This cover floats over a robotic mower and shifts when it hits a trunk. x runs rearward from the rear axle, z up from 3 mm below the tyres.

- Four rubber posts with M6 studs end at z 259: x -430, y ±162 and x 95, y ±150.
- Tyres: 250 mm, y 200 to 250, axle z 128.
- Chassis lid: z 266, raised to 298 for x -566 to -168, y ±62; keypad 76 × 92 at x -256 and switch 25 × 33 at x -198, both used from above.
- Hatch over it: x -326 to -111, 156 wide, underside z 312, on hinge blocks at x -319, y ±63. In the floor under it, an 8 × 3 magnet at x -169, y 0 holds it shut, and a 4.2 × 9.5 screw at x -172, y 67 ties its stay cord.
- Stop bar at x -139: two 8 mm stems at y ±14, two 12 mm switches at y ±34.
- Sensors: two, 22 mm, facing forward at y ±19, z 282.
- Charging socket: 108 wide, z 201 to 262, fixed at x -624, y ±66, z 240.
- Bumper: below z 163, six fixings at z 186.
- 8 × 3 magnets at x -440, z 305 and x 40, z 273.

Nose push 200 N. Sun, rain. 1,500 a year.

The cover holds many things in place on its inside, so I mould it in one piece. ASA keeps its colour and toughness in sunlight.

The wall is about 3 mm. Nose and tail lean 3 degrees, so the shell leaves the mould upward; only the socket's opening and the sensors' seats need a slide.

Bosses hang from the roof to each neighbour's level. Four, 15 mm across, end at z 259 with 8 mm holes for M6 heat-set inserts. Others take the screws of bumper and socket, the two magnets, the hatch's catch and stay, and the stop bar's stems.

The hatch lies in a well whose floor is at z 312, with a window for the keypad and switch. The plastic enters at the front of that floor, and drilling out the stub leaves a 7 mm drain.

Arches open the sides round the tyres, and the roof passes over them. A brow over the socket carries the two sensors. The crown has a shallow channel between two shoulders, and the flanks are scooped above a ledge.

CAD program (CadQuery, mm):

```python
"""Shell."""

import math
import cadquery as cq

WALL = 3
RIB = 2
DRAFT = 1
CORE_DRAFT = 0.6
CORNER_R = WALL / 2
ROOT_R = 0.8
BOSS = {2.9: (6.5, 2.3), 3.5: (7.5, 2.8), 4.2: (9, 3.3)}  # boss and pilot hole for each thread-forming screw
GLUE_PLAY = 0.15
CLEAR = {2.9: 3.4, 3: 3.4, 3.5: 4, 4: 4.5, 4.2: 4.8, 5: 5.5, 6: 6.6}
SHELL_ROWS = [
    (-690, 190, 7, 189, 13, 188, 20, 183, 22, 150, 23, 125, 26, 4),
    (-683, 206, 19, 203, 33, 199, 51, 184, 54, 150, 56, 125, 60, 1),
    (-668, 229, 36, 221, 60, 216, 90, 185, 94, 150, 96, 125, 101, -2),
    (-647, 262, 48, 246, 85, 243, 131, 187, 134, 150, 136, 125, 141, -5),
    (-623, 295, 55, 270, 102, 279, 166, 189, 169, 149, 171, 125, 175, -6),
    (-594, 312, 60, 296, 113, 308, 197, 191, 200, 147, 202, 126, 205, -3),
    (-552, 326, 64, 315, 117, 328, 226, 193, 230, 144, 232, 127, 235, 2),
    (-486, 339, 68, 329, 118, 344, 242, 196, 249, 141, 252, 132, 254, 7),
    (-403, 345, 72, 336, 118, 352, 239, 202, 244, 145, 255, 139, 258, 9),
    (-316, 345, 74, 337, 119, 354, 230, 217, 237, 152, 256, 147, 259, 9),
    (-235, 341, 76, 332, 117, 350, 220, 243, 229, 168, 256, 160, 259, 9),
    (-190, 336, 76, 327, 115, 345, 213, 263, 224, 186, 255, 174, 259, 9),
    (-155, 332, 76, 323, 113, 340, 206, 281, 220, 219, 255, 202, 260, 8),
    (-118, 328, 76, 320, 112, 333, 199, 294, 216, 259, 254, 243, 260, 7),
    (-78, 324, 76, 316, 111, 325, 192, 301, 212, 285, 254, 271, 260, 6),
    (-30, 318, 74, 312, 109, 316, 186, 303, 210, 297, 254, 288, 260, 4),
    (20, 312, 72, 308, 104, 309, 182, 302, 208, 299, 254, 295, 260, 2),
    (62, 306, 70, 303, 102, 303, 180, 298, 206, 295, 253, 290, 260, 2),
    (100, 297, 68, 295, 100, 293, 176, 286, 202, 281, 251, 271, 260, 2),
    (128, 279, 64, 277, 96, 275, 170, 265, 198, 258, 249, 238, 259, 2),
    (142, 261, 56, 258, 84, 256, 150, 245, 178, 236, 222, 217, 235, 2),  # the tail
    (150, 243, 38, 240, 56, 238, 98, 229, 118, 220, 142, 205, 156, 2),
    (154, 224, 12, 223, 18, 222, 30, 217, 35, 211, 42, 198, 52, 2),
]
SHELL_STEPS = 56
SCOOP_BULGE, SKIRT_BULGE = -2.5, 0.3  # per cent of the span
SHELL_BLEND = 5
SHELL_BASE_Z = 70
END_LEAN = 3  # draft of the nose and the tail
BUMPER_TOP_Z = 163
NOTCH_X, SKIRT_TIP = -492, (-420, 90)
ARCH = [(-183, 82), (-150, 120), (-100, 195), (-62, 233), (0, 254), (45, 248), (85, 227), (124, 184)]
POD_X, POD_TOP_Z, POD_W = -637, 305, 82
SONAR_Y, SONAR_Z, SONAR_D, SONAR_PAD_D = 19, 282, 22, 29
SONAR_X = POD_X - 3
MOUTH = [(42, 262), (54, 243), (54, 216), (44, 201)]  # half of the socket's outline: y, z
RECESS_Z = 312
RECESS_FLOOR, RECESS_RIM = (-333, -104, 83), (-338, -55, 119)  # front, back, half width
RECESS_RIM_Z = 360
KEYPAD_WINDOW = (-300, -180, 58)
DRAIN_X, DRAIN_D = -314, 7
BUFFERS = [(x, side * y) for x, y in ((-430, 162), (95, 150)) for side in (-1, 1)]
BUFFER_H = 40
INSERT_HOLE, INSERT_L, INSERT_BOSS_D = 8, 12.7, 15  # for M6 heat-set inserts
BUMPER_END = (-430, 254)
BUMPER_TAB_Z = 186
BUMPER_SCREW_IN = 21
BUMPER_SCREW_SHARES = (0.13, 0.23, 0.33, 0.67, 0.77, 0.87)
SOCKET_EARS = [(-624, side * 66) for side in (-1, 1)]
SOCKET_EAR_Z = 240
MAGNET_D, MAGNET_H = 8, 3
MAGNET_GAP = 4  # over a bump sensor's face; its field falls from 74 to 28 mT as the shell shifts 5 mm
MAGNET_SEAT_D = MAGNET_D + GLUE_PLAY
HINGE_X = -319
HINGE_Y = 63
HINGE_SCREW_PITCH = 12
CATCH = (-169, 0)
STAY = (-172, 67)
STAY_SCREW_L = 9.5
BAR_X = -139
STEM_Y = 14
STEM_D = 8
STEM_END_Z = 299
STEM_HOLE = 8.7  # at its wide end
SWITCH_Y = 34
SWITCH_D = 12
FLANGE_Z = 216
LID_Z = 266
DOME_Z = 298
BUMP_SENSORS = [(-440, DOME_Z), (40, LID_Z)]  # x, and the height of the lid there
BUMP_HEAD_H = 3


def tan(degrees):
    return math.tan(math.radians(degrees))


def both_sides(half):
    """A whole outline from its half on the +y side."""
    return [*half, *((x, -y) for x, y in reversed(half))]


def oblong(front, back, half_width):
    return both_sides([(back, half_width), (front, half_width)])


def outline(points, radius=0, grow=0):
    """A polygon with round corners, grown or shrunk all round."""
    wire = cq.Wire.makePolygon([cq.Vector(x, y, 0) for x, y in points], close=True)
    if radius:
        wire = wire.fillet2D(radius, wire.Vertices())
    if grow:
        wire = wire.offset2D(grow, "intersection")[0]
    return wire


def drafted(wire, wide_z, narrow_z, draft=DRAFT):
    """The outline, at wide_z, drawn up or down to narrow_z with draft."""
    rise = cq.Vector(0, 0, abs(narrow_z - wide_z))
    solid = cq.Solid.extrudeLinear(cq.Face.makeFromWires(wire), rise, draft)
    return (solid if narrow_z > wide_z else solid.mirror("XY")).translate(cq.Vector(0, 0, wide_z))


def bore(d, start, way, length, draft=0):
    """A cylinder of diameter d at start; with draft it narrows along its way."""
    start, way = cq.Vector(*start), cq.Vector(*way)
    if draft:
        return cq.Solid.makeCone(d / 2, d / 2 - length * tan(draft), length, start, way)
    return cq.Solid.makeCylinder(d / 2, length, start, way)


def peg(d, start_z, end_z, at=(0, 0), draft=0):
    """A cylinder of diameter d at start_z; with draft it narrows toward end_z."""
    return bore(d, (*at, start_z), (0, 0, 1 if end_z > start_z else -1), abs(end_z - start_z), draft)


def boss(screw, tip_z, root_z, at):
    return peg(BOSS[screw][0], tip_z, root_z, at, -CORE_DRAFT)


def pilot(screw, mouth_z, end_z, at):
    return peg(BOSS[screw][1], mouth_z, end_z, at, CORE_DRAFT)


def stacked(levels):
    """Straight flanks between outlines: (z, wire), ..."""
    return cq.Solid.makeLoft([wire.translate(cq.Vector(0, 0, z)) for z, wire in levels], True)


def new_edges(body, *sources):
    """The edges of a body that none of its sources has."""
    old = cq.Compound.makeCompound([edge for source in sources for edge in source.Edges()])
    return [edge for edge in body.Edges() if cq.Vertex.makeVertex(*edge.positionAt(0.5).toTuple()).distance(old) > 0.01]


def faired(rows, count):
    """Rows at even steps, on smoothed curves that pass close to the given ones and never overshoot them."""
    steps = [math.hypot(b[0] - a[0], 0.7 * max(abs(v - u) for u, v in zip(a[1:], b[1:]))) for a, b in zip(rows, rows[1:])]
    rates = [[(v - u) / h for u, v in zip(a, b)] for a, b, h in zip(rows, rows[1:], steps)]
    slopes = [rates[0], *([2 * p * q / (p + q) if p * q > 0 else 0 for p, q in zip(a, b)] for a, b in zip(rates, rates[1:])), rates[-1]]
    out = []
    for i in range(count):
        s, k = i * sum(steps) / (count - 1), 0
        while k < len(steps) - 1 and s > steps[k]:
            s, k = s - steps[k], k + 1
        t, h = s / steps[k], steps[k]
        out.append([(1 + 2 * t) * (1 - t) ** 2 * a + t * (1 - t) ** 2 * h * p + t * t * (3 - 2 * t) * b + t * t * (t - 1) * h * q for a, b, p, q in zip(rows[k], rows[k + 1], slopes[k], slopes[k + 1])])
    for _ in range(2):
        out = [out[0], *([(a + 2 * b + c) / 4 for a, b, c in zip(*three)] for three in zip(out, out[1:], out[2:])), out[-1]]
    return out


def shell_section(row):
    """Control points of one section, from skirt to skirt: bulged spans with a small blend at each crease."""
    x, crown, *sizes, skirt, shoulder = row
    corners = [cq.Vector(0, 0, crown), *(cq.Vector(0, y, z) for y, z in zip(sizes[::2], sizes[1::2])), cq.Vector(0, skirt, SHELL_BASE_Z)]
    half = []
    for k, (a, b, bulge) in enumerate(zip(corners, corners[1:], (0, 0, shoulder, SCOOP_BULGE, 0, SKIRT_BULGE))):
        run = b - a
        blend = SHELL_BLEND / (run.Length + 5 * SHELL_BLEND)
        for t in (0.3, 0.6, 1 - blend, 1) if k == 0 else (blend, 0.35, 0.65, 1 - blend, 1):
            half.append(a + cq.Vector(0, run.y * t, run.z * t * t) if k == 0 else a + run * t + cq.Vector(0, -run.z, run.y) * (4 * t * (1 - t) * bulge / 100))
    lean = tan(END_LEAN) * (max(0, 1 - (x - SHELL_ROWS[0][0]) / 60) - max(0, 1 - (SHELL_ROWS[-1][0] - x) / 40))
    points = [*(cq.Vector(0, -p.y, p.z) for p in reversed(half)), corners[0], *half]
    return [cq.Vector(x + lean * (p.z - SHELL_ROWS[0][1]), p.y, p.z) for p in points]


def controlled_curve(points):
    """The clamped, uniform cubic B-spline with these control points, drawn through its knots."""
    last = len(points) - 3
    knots = [points[0]]
    for j in range(1, last):
        before = 1 / 4 if j == 1 else 1 / 6
        after = 1 / 4 if j == last - 1 else 1 / 6
        knots.append(points[j] * before + points[j + 1] * (1 - before - after) + points[j + 2] * after)
    knots.append(points[-1])
    tangents = [(points[1] - points[0]) * 3, (points[-1] - points[-2]) * 3]
    return cq.Edge.makeSpline(knots, tangents=tangents, parameters=[float(j) for j in range(last + 1)], scale=False)


def shell_body(inset=0):
    """The shell's outer body, or the room that lies so far inside it."""
    net = [shell_section(row) for row in faired(SHELL_ROWS, SHELL_STEPS)]
    wires = []
    for i, section in enumerate(net):
        before, after, points = net[max(i - 1, 0)], net[min(i + 1, len(net) - 1)], []
        for j, p in enumerate(section):
            left, right = section[max(j - 2, 0)], section[min(j + 2, len(section) - 1)]
            if i in (0, len(net) - 1):
                outward = cq.Vector(-1 if i == 0 else 1, 0, 0)
            else:
                along = (right - p).normalized() + (p - left).normalized() if 0 < j < len(section) - 1 else right - left
                outward = (after[j] - before[j]).cross(along).normalized()
            points.append(p - outward * inset)
        points[0], points[-1] = (end + (end - near).normalized() * inset for end, near in ((points[0], points[1]), (points[-1], points[-2])))
        wires.append(cq.Wire.assembleEdges([controlled_curve(points), cq.Edge.makeLine(points[-1], points[0])]))
    return cq.Solid.makeLoft(wires)


def rounded_arch(radius):
    """The wheel arch and the arc that leads into it from the skirt's edge."""
    arch = cq.Edge.makeSpline([cq.Vector(x, 0, z) for x, z in ARCH])
    corner = arch.startPoint()
    along = (corner - cq.Vector(SKIRT_TIP[0], 0, SKIRT_TIP[1])).normalized()
    up = cq.Vector(-along.z, 0, along.x)
    low, high = 0.0, 0.2  # shares of the arch's length between which the arc ends
    for _ in range(40):
        share = (low + high) / 2
        way = arch.tangentAt(share)
        centre = arch.positionAt(share) + cq.Vector(-way.z, 0, way.x) * radius
        if (centre - corner).dot(up) < radius:
            low = share
        else:
            high = share
    arch = arch.trim(arch.paramAt(share), arch.paramAt(1.0))
    start, end = centre - up * radius, arch.startPoint()
    middle = centre + (start + end - centre * 2).normalized() * radius
    return cq.Edge.makeThreePointArc(start, middle, end), arch


def under_shell():
    """All that lies below the shell's edge: the bumper's notch, the skirt and the wheel arch."""
    front, back = SHELL_ROWS[0][0] - 100, SHELL_ROWS[-1][0] + 100
    arc, arch = rounded_arch(20)
    corners = [(back, ARCH[-1][1]), (back, 0), (front, 0), (front, BUMPER_TOP_Z), (NOTCH_X, BUMPER_TOP_Z), SKIRT_TIP]
    edge = cq.Wire.makePolygon([arch.endPoint(), *(cq.Vector(x, 0, z) for x, z in corners), arc.startPoint()])
    side = cq.Wire.assembleEdges([*edge.Edges(), arc, arch]).translate(cq.Vector(0, -400, 0))
    return cq.Solid.extrudeLinear(cq.Face.makeFromWires(side), cq.Vector(0, 800, 0))


def pod(inset=0):
    """The brow over the socket that carries the two sonars."""
    wires = []
    for run, width, rise in ((inset, POD_W, 0), (30, POD_W + 6, 7), (90, POD_W + 4, 16)):
        plane = cq.Plane(origin=(POD_X + run, 0, SONAR_Z), xDir=(0, 1, 0), normal=(1, 0, -tan(END_LEAN)))
        top, half = POD_TOP_Z - SONAR_Z + rise - inset, width / 2 - inset
        face = outline([(-half - 9, -45), (half + 9, -45), (half - 4, top), (4 - half, top)])
        face = face.fillet2D(0.8 * half, [v for v in face.Vertices() if v.Y > 0])
        wires.append(face.moved(cq.Location(plane)))
    return cq.Solid.makeLoft(wires)


def recess(grow=0):
    """The well in which the hatch lies."""
    well = stacked([(RECESS_Z - grow, outline(oblong(*RECESS_FLOOR), 6, 0.5 * grow)), (RECESS_RIM_Z, outline(oblong(*RECESS_RIM), 6, 1.3 * grow))])
    return cq.Workplane(obj=well).faces("<Z").edges().fillet(CORNER_R + grow)


def mouth(grow=0):
    return outline(both_sides([(-z, y) for y, z in reversed(MOUTH)]), 6, grow)


def nose_openings():
    """The socket's opening and the sonars' holes."""
    socket = drafted(mouth(1.5), SHELL_ROWS[0][0] - 30, POD_X + 8, CORE_DRAFT)
    socket = socket.rotate(cq.Vector(0, 0, 0), cq.Vector(0, 1, 0), 90)  # lays its z along x; its x then points down
    return [socket, *(bore(SONAR_D, (POD_X - 5, side * SONAR_Y, SONAR_Z), (1, 0, 0), 12) for side in (-1, 1))]


def recess_openings():
    holes = [peg(SWITCH_D + 0.2, RECESS_Z + 1, RECESS_Z - WALL - 1, at) for at in STOP_SWITCHES]
    holes += [peg(STEM_HOLE, RECESS_Z + 1, STEM_END_Z - 1, (BAR_X, side * STEM_Y), CORE_DRAFT) for side in (-1, 1)]
    holes += [peg(CLEAR[3], RECESS_Z + 1, RECESS_Z - WALL - 1, at) for at in HINGE_SCREWS]
    return [*holes, drafted(outline(oblong(*KEYPAD_WINDOW), 10), RECESS_Z + 1, RECESS_Z - WALL - 1, 3)]


def bumper_path():
    """The nose in plan, at the bumper's height."""
    half = [*((row[0], row[8]) for row in SHELL_ROWS[1:8]), BUMPER_END]
    return cq.Edge.makeSpline([cq.Vector(x, y, 0) for x, y in [*((x, -y) for x, y in reversed(half)), (SHELL_ROWS[0][0] - 1, 0), *half]])


def on_bumper(share, inward=0):
    """A point at a share of the bumper's length, so far behind its face."""
    path = bumper_path()
    point, way = path.positionAt(share), path.tangentAt(share)
    return point.x + way.y * inward, point.y - way.x * inward


BUMPER_SCREWS = [on_bumper(share, BUMPER_SCREW_IN) for share in BUMPER_SCREW_SHARES]
HINGE_SCREWS = [(HINGE_X, side * (HINGE_Y + way * HINGE_SCREW_PITCH / 2)) for side in (-1, 1) for way in (-1, 1)]
STOP_SWITCHES = [(BAR_X, side * SWITCH_Y) for side in (-1, 1)]
BUMP_MAGNETS = [(x, z + BUMP_HEAD_H + MAGNET_GAP) for x, z in BUMP_SENSORS]
BUFFER_Z = FLANGE_Z + WALL
BUFFER_TOP_Z = BUFFER_Z + BUFFER_H


def shell_outside():
    outside = cq.Workplane(obj=shell_body()).union(pod())
    for side in (-1, 1):
        outside = outside.union(bore(SONAR_PAD_D, (SONAR_X, side * SONAR_Y, SONAR_Z), (1, 0, 0), 4.5, -DRAFT))
    return outside.cut(recess())


def shell_room():
    """The room under the shell, less its bosses."""
    top = RECESS_RIM_Z + 10
    bosses = [peg(INSERT_BOSS_D, BUFFER_TOP_Z, top, at, -CORE_DRAFT).cut(peg(INSERT_HOLE, BUFFER_TOP_Z, BUFFER_TOP_Z + INSERT_L, at), peg(INSERT_HOLE - 0.2, BUFFER_TOP_Z, top, at, CORE_DRAFT)) for at in BUFFERS]
    bosses += [boss(3.5, BUMPER_TAB_Z, top - 80, at).cut(pilot(3.5, BUMPER_TAB_Z, BUMPER_TAB_Z + 42, at)) for at in BUMPER_SCREWS]
    bosses += [boss(4.2, SOCKET_EAR_Z, top - 50, at).cut(pilot(4.2, SOCKET_EAR_Z, SOCKET_EAR_Z + 32, at)) for at in SOCKET_EARS]
    bosses += [peg(MAGNET_D + 4, z, top, (x, 0), -CORE_DRAFT).cut(peg(MAGNET_SEAT_D, z, z + MAGNET_H, (x, 0)), peg(MAGNET_D - 1.5, z, top, (x, 0), CORE_DRAFT)) for x, z in BUMP_MAGNETS]
    bosses += [peg(STEM_D + 5, STEM_END_Z, RECESS_Z - 1, (BAR_X, side * STEM_Y), -DRAFT) for side in (-1, 1)]
    bosses += [peg(MAGNET_D + 4, RECESS_Z - MAGNET_H - RIB, RECESS_Z - 1, CATCH, -DRAFT), boss(4.2, RECESS_Z - STAY_SCREW_L - RIB, RECESS_Z - 1, STAY)]

    whole, well = cq.Workplane(obj=shell_body(WALL)).union(pod(WALL)), recess(WALL)
    room = whole.cut(well)
    room = room.newObject(new_edges(room.val(), whole.val(), well.val())).fillet(CORNER_R)

    whole = room.val()
    room = cq.Workplane(obj=whole.cut(*bosses).clean())
    roots = [edge for edge in new_edges(room.val(), whole, *bosses) if edge.Length() > math.pi * (MAGNET_D + 4)]
    return room.newObject(roots).fillet(ROOT_R)


def shell_moulding():
    shell = shell_outside().cut(under_shell()).cut(shell_room())
    openings = nose_openings() + recess_openings()
    openings += [peg(MAGNET_SEAT_D, RECESS_Z, RECESS_Z - MAGNET_H, CATCH), pilot(4.2, RECESS_Z, RECESS_Z - STAY_SCREW_L, STAY)]
    return cq.Workplane(obj=shell.val().cut(*openings).clean())


result = shell_moulding().cut(peg(DRAIN_D, RECESS_Z + 1, RECESS_Z - WALL - 1, (DRAIN_X, 0)))
```
